- Foot of a floor-mounted painting robot. It carries everything that turns, and houses electrics and air equipment.
- Datum: floor level, on the waist axis.
- Floor: four M20 bolts at x, y = ±198 mm; the foot must stay within 600 x 600 mm.
- Above: a fixed bearing face, 240 mm across, at z = 240, with twelve M16 threads on a 184 mm circle (first at 15°) and a 120 mm pilot reaching 6 mm down. Cables pass through its middle.
- Stop block on the same level: foot 28 x 76 mm, long side tangential, at radius 150 and 60°, two M10 screws 54 mm apart.
- Closed by a 356 mm square, 8 mm plate below, a 280 x 198 mm cover in front (centre z = 110) and a 124 mm square cable plate at the side (centre z = 98).
- Earth: the booth's bonding strap, on an M4 screw in front at x = -57, z = 215.
- Peaks: 6,000 N m tipping, 4,000 N m about the axis.
- Solvent vapour outside, slight air pressure inside. 300 a year.

The base has to be stiff, hollow and open on three sides, and its weight harms nothing at floor level. That points to ductile iron, sand cast over one core, then machined on four sides and painted.

The walls are about 23 mm thick and lean inwards, which also gives draft. The top is 36 mm thick, so the M16 screws, put in from inside, clamp 34 mm of iron. Four round feet, 24 mm high, carry the anchors outside the walls, where a spanner reaches them.

Against the stop, 4,000 N m at 150 mm is 26.7 kN. A slot 14 mm deep takes it like a key: 26,700 / (15.6 × 14) = 122 MPa on the flat of its end, between the 6.2 mm corners. That is about half the yield point of common ductile iron, with little shear left for the screws. Under the slot 22 mm of iron remain for their threads.

The front window is 236 x 148 mm, enough for hands and plugs. Underneath, a 16 mm recess keeps the closing plate and its screw heads off the floor.

The part in CadQuery (millimetres):

```python
"""Base."""

import math
import cadquery as cq

WAIST_FACE = 304  # height of the face, on the part that turns, to which the waist drive is bolted
DRAFT = 1.2
PITCH = {4: 0.7, 6: 1}
CLEARANCE = {16: 17.5, 20: 22}
DRILL_POINT, ZERO_MARK = 140, (3, 1.5)


def corners(width, height, about=(0, 0)):
    return [(about[0] + i * width / 2, about[1] + j * height / 2) for i, j in ((-1, -1), (1, -1), (1, 1), (-1, 1))]


def up(z):
    return cq.Workplane("XY", origin=(0, 0, z))


def down(z):
    return cq.Workplane(cq.Plane(origin=(0, 0, z), xDir=(1, 0, 0), normal=(0, 0, -1)))


def round_body(profile):
    """Revolves a half section (r, z) about the z axis."""
    return cq.Workplane("XZ").polyline(profile).close().revolve(360, (0, 0), (0, 1))


def placed(body, face, at):
    shape = body.val()
    return face.pushPoints(at).eachpoint(lambda loc: shape.moved(loc), True)


def drill(face, at, steps, blind=False):
    """Like holes that go into a face, in steps of (diameter, depth)."""
    profile, top = [(0, 0)], 0
    for d, depth in steps:
        profile += [(d / 2, top), (d / 2, -depth)]
        top = -depth
    tip = steps[-1][0] / 2 / math.tan(math.radians(DRILL_POINT / 2)) if blind else 0
    return placed(round_body(profile + [(0, top - tip)]), face, at)


def tapped(face, at, m, depth):
    return drill(face, at, [(m, depth), (m - PITCH[m], depth + 3 * PITCH[m])], blind=True)


# The waist drive's side of the joint
WAIST_TURN = 60  # the waist drive's place, as it stands at mid range
OUT_FACE, OUT_CIRCLE_R, PILOT_R = -64, 92, 60
STOP_R, STOP_WIDTH, STOP_LENGTH = 150, 28, 76
STOP_SUNK = 14
LEAD_IN = 0.8

BASE_TOP, BASE_SEAT, BASE_NECK_R = 224, WAIST_FACE + OUT_FACE, 172
BASE_ROWS = [(0, 211, 84), (205, 182, 72), (218, 177, 68), (BASE_TOP, 166, 60)]  # height, half width, corner radius
BASE_ROOM = [(34, 183, 64), (190, 161, 54), (200, 157, 51), (204, 148, 46)]
FOOT_AT, FOOT_R, FOOT_HEIGHT, ANCHOR_SQUARE = 176, 66, 24, 396
SERVICE_FACE, SERVICE_MID, SERVICE_SIZE = -242, 110, (280, 198)
ENTRY_FACE = -236
ENTRY_MID = 98
ENTRY_SIZE = 124
FLOOR_RECESS = 16
FLOOR_HALF = 178
VENT_DEPTH = 6  # lets the purge air out from under the floor plate
FLOOR_SCREWS = corners(336, 200) + corners(200, 336) + [(168, 0), (0, 168), (-168, 0), (0, -168)]
SERVICE_SCREWS = corners(258, 176) + [(0, 88), (0, -88), (129, 0), (-129, 0)]
ENTRY_SCREWS = corners(102, 102)
SERVICE = cq.Workplane("XZ", origin=(0, SERVICE_FACE, SERVICE_MID))
ENTRY = cq.Workplane(cq.Plane(origin=(ENTRY_FACE, 0, ENTRY_MID), xDir=(0, -1, 0), normal=(-1, 0, 0)))


def square_loft(rows):
    wires = []
    for z, h, r in rows:
        square = cq.Wire.makePolygon([cq.Vector(x, y, z) for x, y in corners(2 * h, 2 * h)], close=True)
        wires.append(square.fillet2D(r, square.Vertices()))
    return cq.Workplane(obj=cq.Solid.makeLoft(wires, True))


def base_skin():
    edge = 3 / math.hypot(1, FOOT_HEIGHT)  # the foot's upper edge is broken by 3
    foot = round_body([(0, 0), (FOOT_R, 0), (FOOT_R - 1 + edge, FOOT_HEIGHT * (1 - edge)), (FOOT_R - 4, FOOT_HEIGHT), (0, FOOT_HEIGHT)])
    neck = round_body([(0, 200), (BASE_NECK_R + 1, 200), (BASE_NECK_R, BASE_SEAT), (0, BASE_SEAT)])

    half = SERVICE_SIZE[0] / 2 + 10
    y0, y1 = SERVICE_FACE - 5.8, -120
    service = (
        up(0)
        .center(0, (y0 + y1) / 2)
        .rect(2 * half, y1 - y0)
        .extrude(SERVICE_MID + SERVICE_SIZE[1] / 2 + 12, taper=DRAFT)
    )
    service_trim = SERVICE.rect(2 * half + 4, 400).extrude(20)

    half = ENTRY_SIZE / 2 + 8
    x0, x1 = ENTRY_FACE - 5.5, -150
    entry = (
        up(0)
        .center((x0 + x1) / 2, 0)
        .rect(x1 - x0, 2 * half)
        .extrude(ENTRY_MID + half - 3, taper=DRAFT)
    )
    entry_trim = ENTRY.rect(520, 400).extrude(20)

    return (
        square_loft(BASE_ROWS)
        .union(placed(foot, up(0), corners(2 * FOOT_AT, 2 * FOOT_AT)))
        .union(neck)
        .union(service)
        .union(entry)
        .cut(service_trim)
        .cut(entry_trim)
    )


def base_room():
    floor_window = up(-10).rect(316, 316).extrude(50).edges("|Z").fillet(40)
    service_window = SERVICE.workplane(offset=12).center(0, 2).rect(236, 148).extrude(-130).edges("|Y").fillet(14)
    entry_window = ENTRY.workplane(offset=12).center(0, -2).rect(84, 88).extrude(-110).edges("|X").fillet(14)
    pilot = up(200).circle(PILOT_R).extrude(BASE_SEAT + 10 - 200)
    return square_loft(BASE_ROOM).union(floor_window).union(service_window).union(entry_window).union(pilot)


base = base_skin().cut(base_room())
base = base.faces(">Z").edges(cq.selectors.RadiusNthSelector(0)).chamfer(LEAD_IN)

recess = up(0).rect(2 * FLOOR_HALF + 4, 2 * FLOOR_HALF + 4).extrude(FLOOR_RECESS).edges("|Z").fillet(55)
vent = up(0).center(0, 195).rect(30, 70).extrude(VENT_DEPTH).edges("|Z").fillet(11)
base = base.cut(recess).cut(vent)

# A stop's long foot lies in its slot like a key, so that its screws take no shear and little pull.
stop_seat = up(BASE_SEAT - STOP_SUNK).transformed(rotate=(0, 0, WAIST_TURN)).center(STOP_R, 0)
stop_slot = stop_seat.rect(STOP_WIDTH, STOP_LENGTH).extrude(STOP_SUNK).edges("|Z").fillet(6.2)
stop_at = [(0, side * (STOP_LENGTH / 2 - 11)) for side in (-1, 1)]
base = base.cut(stop_slot).cut(drill(stop_seat, stop_at, [(10, 22)]))

room_top = BASE_ROOM[-1][0]
bolts_at = [
    (OUT_CIRCLE_R * math.cos(math.radians(a)), OUT_CIRCLE_R * math.sin(math.radians(a)))
    for a in range(15, 360, 30)
]
base = base.cut(drill(down(room_top), bolts_at, [(26, 2), (CLEARANCE[16], BASE_SEAT - room_top)]))
base = base.cut(drill(up(FOOT_HEIGHT), corners(ANCHOR_SQUARE, ANCHOR_SQUARE), [(38, 2), (CLEARANCE[20], FOOT_HEIGHT)]))

base = (
    base.cut(tapped(down(FLOOR_RECESS), FLOOR_SCREWS, 6, 12))
    .cut(tapped(SERVICE, SERVICE_SCREWS, 6, 12))
    .cut(tapped(ENTRY, ENTRY_SCREWS, 6, 12))
    .cut(tapped(SERVICE, [(-57, 105)], 4, 9))
)

# Two of these marks face each other across a joint at its zero.
mark_face = cq.Workplane("XZ", origin=(0, BASE_NECK_R + 0.2, BASE_SEAT - 6))
base = base.cut(mark_face.circle(ZERO_MARK[0] / 2).extrude(ZERO_MARK[1]))

result = base
```
